The outer link of a laboratory electrode arm swings from 38° below level to 48° above. At its inner pivot, the datum, it straddles an elbow of 15.5 mm radius, 14.0 mm wide over two 25 mm friction washers; an M4 bolt with a 7 mm hexagon head and a 28 mm knob squeeze the joint with about 70 N. The elbow keeps its tilt, running back and down from this pivot at 36°; a horn on it, reaching 19 mm out inside the link, stops the link at 48° up. At 177 mm it straddles a head's neck, 13 mm wide and split into two blades at least 7.3 mm apart, on a 4 mm pin with a 4.6 mm knurl. Inside, a steel rod 5 mm wide and 2.66 mm thick runs parallel, up to 10 mm below the pivot line, and a spring hooks on 65 mm out and 1.5 mm above the line, pulling up to 21 N outward. The rod ends on a 3 mm pin in the head, 10 mm from the head's pivot and 85° below level, which goes in through the link's side with the link 20.5° down. A 3 mm lead must lie along the link and lift out. Its end carries about 2 N. It is wiped with ethanol; 5,000 are needed yearly.

Two newtons at 177 mm is about 350 N mm, which stresses two 3 mm cheeks 34 mm deep by under 1 MPa. Creep under the knob and steady pivot holes matter more, so the link is moulded in PBT with 30% glass, and its pivots are reamed.

It is a channel 20 mm wide outside and 14 mm inside, open above for the lead, but below near the head. The web's inner face lies 14 mm under the pivot line, so the rod's edge, at 12.5 mm, clears it. Two pairs of ribs guide the rod. The web starts 12 mm from the inner pivot, where it meets the elbow's underside at 38° down and so forms the stop.

Three tabs hold the lead, and a 3 mm bar takes the spring; all are moulded through windows in the web, without slides. Recesses take the knob and a hexagon pocket the bolt's head. A 10 mm boss thickens one cheek to 5 mm for the pin's knurl.

The part in build123d (millimetres):

```python
"""Upper link."""

from math import copysign, cos, radians, sin
from build123d import *

NECK = 13
TONGUE = 7
LEAD_Y = 4.6
LINK_R, LINK_WIDTH, LINK_WALL, LINK_EDGE, LINK_BOSS, KNOB_SEAT = 17, 20, 3, 1.4, 11.5, 9.5
LOWER = 135
UPPER = 177
UPPER_ANGLE = -20.5
UPPER_RANGE = (-38, 48)
ELBOW_ANGLE = 36
ELBOW_R = 15.5
TAB_PITCH, SLOT_END, BRIDGE = 37.5, 10.5, UPPER - 20
ROD_OFFSET = 10
UPPER_ROD_ANGLE = -85
ROD_SHEET = 2.66
SPRING_BAR = 3
SPRING_BAR_AT = Vector(65, 0, 1.5)
PIN = 4
ROD_PIN = 3
PIN_LENGTH = 21
PIN_SEAT = 4.5
PIN_BOSS = (10, 12)
BOLT_HEAD = (7, 2.8)
FRICTION_WASHER = (25, 0.8, 4.3)
WASHER_SINK = 0.3
KNOB = 28
CUT, COMMON = Mode.SUBTRACT, Mode.INTERSECT
polar = lambda r, angle: Vector(r * cos(radians(angle)), 0, r * sin(radians(angle)))
PIVOT_HOLE = (Vector(), PIN)
LOWER_HOLES, UPPER_HOLES = ([PIVOT_HOLE, (Vector(length, far * NECK / 2, 0), PIN_SEAT)] for length, far in ((LOWER, -1), (UPPER, 1)))
CHANNEL, FLOOR = NECK + 2 * (FRICTION_WASHER[1] - WASHER_SINK), LINK_WALL - LINK_R  # inside a link, at its web
TABS = [(UPPER / 2 + k * TAB_PITCH, -1 if k else 1) for k in (-1, 0, 1)]
ACCESS = polar(ROD_OFFSET, UPPER_ROD_ANGLE - UPPER_ANGLE) + (UPPER, 0, 0)


def prism(plan, z0, z1, spots=((0, 0),), taper=0, mode=Mode.ADD):
    """A sketch at z0, extruded to z1, narrowed by the draft angle and copied to each spot."""
    with BuildPart() as block:
        extrude(plan, z1 - z0)
        if taper:
            draft([face for face in block.faces() if abs(face.normal_at().Z) < 0.5], Plane.XY, taper if z1 > z0 else -taper)
    with Locations(*[(x, y, z0) for x, y in spots]):
        add(block.part, mode=mode)


def slab(size, corner, z0, z1, *args, **more):
    """Blocks or pockets, with round corners if a radius is given."""
    with BuildSketch() as plan:
        RectangleRounded(*size[:2], corner) if corner else Rectangle(*size[:2])
    prism(plan.sketch, z0, z1, *args, **more)


def cross_holes(spots, d, y0, y1):
    """Holes along y."""
    with Locations(*[Vector(spot) + (0, (y0 + y1) / 2, 0) for spot in spots]):
        Cylinder(d / 2, abs(y1 - y0), rotation=(90, 0, 0), mode=CUT)


def nose(size, y0, y1, x=0, z=0, mode=Mode.ADD):
    """A round or rounded bar along y."""
    with BuildSketch(Plane.XZ.offset(-y0)) as section:
        with Locations((x, z)):
            RectangleRounded(*size[:3]) if size[2] else Circle(size[0] / 2)
    extrude(section.sketch, y0 - y1, mode=mode)


def ream(holes):
    """The pivots: (spot, diameter), right through, or outward from a spot that lies to one side."""
    for spot, d in holes:
        cross_holes([(spot.X, 0, spot.Z)], d, spot.Y or -LINK_WIDTH, copysign(LINK_WIDTH, spot.Y))


def link(length, side, start, end):
    """A channel along x from its knob (on that side of y) to its pin, with the web below. The channel is open from start to end."""
    half = LINK_WIDTH / 2
    with BuildPart() as relief:  # sweeps the sides down from the knob's boss
        with BuildSketch():
            with BuildLine():
                rise = Spline((LINK_R + 0.5, LINK_BOSS), (LINK_R + 11, half), tangents=((1, 0), (1, 0)))
                Polyline(rise @ 1, (2 * length, half), (2 * length, 20), (LINK_R + 0.5, 20), rise @ 0)
            make_face()
        revolve(axis=Axis.Y)
        mirror(about=Plane.XZ)
    with BuildPart() as part:
        with BuildSketch(Plane.XZ):
            with Locations((length / 2, 0)):
                SlotCenterToCenter(length, 2 * LINK_R)
        extrude(amount=LINK_BOSS, both=True)
        add(relief.part, mode=CUT)
        fillet([e for e in part.edges() if abs((e @ 0.5).Y) >= half - 0.01 and (abs((e @ 0.5).Z) > LINK_R - 0.01 or not 0 < (e @ 0.5).X < length)], LINK_EDGE)
        for way in (-1, 1):
            cross_holes([(0, 0, 0)], KNOB + 1, way * KNOB_SEAT, way * 20)
        with BuildSketch(Plane.XZ.offset(side * KNOB_SEAT)):  # pocket that keeps the bolt's head from turning
            Circle(6)
            RegularPolygon(BOLT_HEAD[0] / 2 + 0.1, 6, major_radius=False, mode=CUT)
        extrude(amount=side * BOLT_HEAD[1])
        nose((PIN_BOSS[0], PIN_BOSS[0], 0), -side * CHANNEL / 2, -side * PIN_BOSS[1], length)  # holds the pivot pin
        slab((end + 40, CHANNEL), 0, FLOOR, LINK_R, [(end / 2 - 20, 0)], taper=-0.5, mode=CUT)
        slab((40, CHANNEL), 0, FLOOR, -LINK_R, [(start - 20, 0)], mode=CUT)
        cross_holes([(length, 0, 0)], PIN, -side * LINK_WIDTH, side * (PIN_LENGTH - PIN_BOSS[1]))  # blind, for the pivot pin
    return part.part


def tongue(length, up, wall=LINK_WALL, root=SLOT_END):
    """The curved wall that closes a link's end between the blades, above or below its axis."""
    with BuildSketch(Plane.XZ) as section:
        with Locations((length - LINK_R, 0)):
            SlotCenterToCenter(2 * LINK_R, 2 * LINK_R)
            SlotCenterToCenter(2 * LINK_R, 2 * (LINK_R - wall), mode=CUT)
        with Locations((length - root + 25, up * 15)):
            Rectangle(50, 30, mode=COMMON)
    extrude(section.sketch, TONGUE / 2, both=True)


def tab_window(x, way, mode=Mode.ADD):
    """The room under a cable tab, which is moulded through the web."""
    slab((11, 7.4), 0, -LINK_R, LINK_R - 2, [(x, way * 4.1)], taper=0.5, mode=mode)


def bar_window(mode=Mode.ADD):
    """The room under the spring's bar, which is moulded through the web."""
    slab((SPRING_BAR + 2, CHANNEL + 1.6), 0, -LINK_R, SPRING_BAR_AT.Z, [(SPRING_BAR_AT.X, 0)], taper=0.5, mode=mode)


holes = UPPER_HOLES

fold = radians(ELBOW_ANGLE - UPPER_RANGE[0])  # folded so far, its web meets the elbow's belly
with BuildPart() as part:
    add(link(UPPER, -1, (ELBOW_R + FLOOR * cos(fold)) / sin(fold), BRIDGE))
    slab((60, CHANNEL), 0, -FLOOR, -LINK_R, [(BRIDGE + 30, 0)], taper=-0.5, mode=CUT)
    slab((40, CHANNEL), 0, -FLOOR, LINK_R, [(UPPER - SLOT_END + 20, 0)], mode=CUT)
    tongue(UPPER, 1)
    for x, way in TABS:
        tab_window(x, way, CUT)
        with BuildSketch(Plane.XY.offset(LINK_R)):
            with Locations((x, way * 4.7)):
                Ellipse(4.5, 3.5)
            with Locations((x, way * 6.2)):
                Rectangle(9, 3)
        extrude(amount=-2)
    ribs = [(x, way * LEAD_Y) for x in (TAB_PITCH, BRIDGE - 4) for way in (-1, 1)]
    slab((2, 2 * LEAD_Y - ROD_SHEET - 0.6), 0, FLOOR, -5, ribs, taper=0.5)  # they guide the rod
    bar_window(CUT)
    nose((SPRING_BAR, SPRING_BAR, 0), -CHANNEL / 2 - 1, CHANNEL / 2 + 1, SPRING_BAR_AT.X, SPRING_BAR_AT.Z)
    ream(holes)
    cross_holes([ACCESS], ROD_PIN + 0.5, 5, LINK_WIDTH)  # lets the rod's pin in

result = part.part
```
